- Closes the end of a sliding gripper finger so that its 4 mm rollers cannot leave their grooves.
- Finger end: 18.6 mm wide; two M2 threads at ±5 mm from its middle, 5.2 mm behind the jaw face.
- Fixed guides on both sides: faces at ±9.5 mm, from 2 to 14 mm behind the jaw face. Each has a 90 degree groove centred 9.5 mm behind it, its theoretical bottom 12.2 mm from the middle. The plate slides past them without touching.
- A second finger faces this one; when closed, their ends are 5 mm apart, and both carry a plate.
- Only stray roller push acts on it.
- 4,000 a year.

Half of each roller sits in the guide's groove, so a plate no wider than the finger would cover only the other half. I give it a pointed ear on each side that follows the groove with a 0.4 mm gap, which makes it 23 mm across.

A flat outline with almost no load is a job for laser cutting: 304 stainless sheet, 1.5 mm, drilled and countersunk in a jig, then tumbled to take off the burr that could scrape the guide. The corners are rounded to 0.6 mm.

Two plates of 1.5 mm leave 2 mm between the fingers when closed. The M2 screws are countersunk so that no head stands in that gap; the sink is 1 mm deep and leaves 0.5 mm of plain hole. The plate stops 0.4 mm short of the guides' rear face. It is symmetrical, so one pattern serves every finger end.

CAD program (CadQuery, mm):

```python
"""End plate."""

from math import sqrt
import cadquery as cq

GUIDE_S = 2
FLOOR_S = 14
GUIDE_Y = 9.5
VEE_S = 9.5
ROLLER_D = 4
ROLLER_PRELOAD = 0.001  # each roller is squeezed by this much between the grooves of finger and guide
VEE_HALF = (ROLLER_D - ROLLER_PRELOAD) / sqrt(2)
FINGER_W = 18.6
ROW_Y = (GUIDE_Y + FINGER_W / 2) / 2
PLATE_T, PLATE_GAP, PLATE_CORNER_R = 1.5, 0.4, 0.6
PLATE_SCREW_Y = 5
PLATE_SCREW_S = 5.2
PLATE_HOLE_D, PLATE_SINK_D = 2.4, 4.4  # ISO 15065 countersink for M2


def plate_outline():
    """The finger's section with an ear into each guide's groove; the origin lies between the screws."""
    edge, tip, row = GUIDE_Y - PLATE_GAP, ROW_Y + VEE_HALF - PLATE_GAP * sqrt(2), VEE_S - PLATE_SCREW_S
    right = [(edge, GUIDE_S - PLATE_SCREW_S), (edge, row - (tip - edge)), (tip, row), (edge, row + (tip - edge)), (edge, FLOOR_S - PLATE_GAP - PLATE_SCREW_S)]
    return cq.Workplane("XY").polyline(right + [(-x, y) for x, y in right[::-1]]).close()


plate = (
    plate_outline()
    .extrude(PLATE_T)
    .edges("|Z")
    .fillet(PLATE_CORNER_R)
    .faces(">Z")
    .workplane(origin=(0, 0, PLATE_T))
    .pushPoints([(-PLATE_SCREW_Y, 0), (PLATE_SCREW_Y, 0)])
    .cskHole(PLATE_HOLE_D, PLATE_SINK_D, 90)
)

result = plate
```
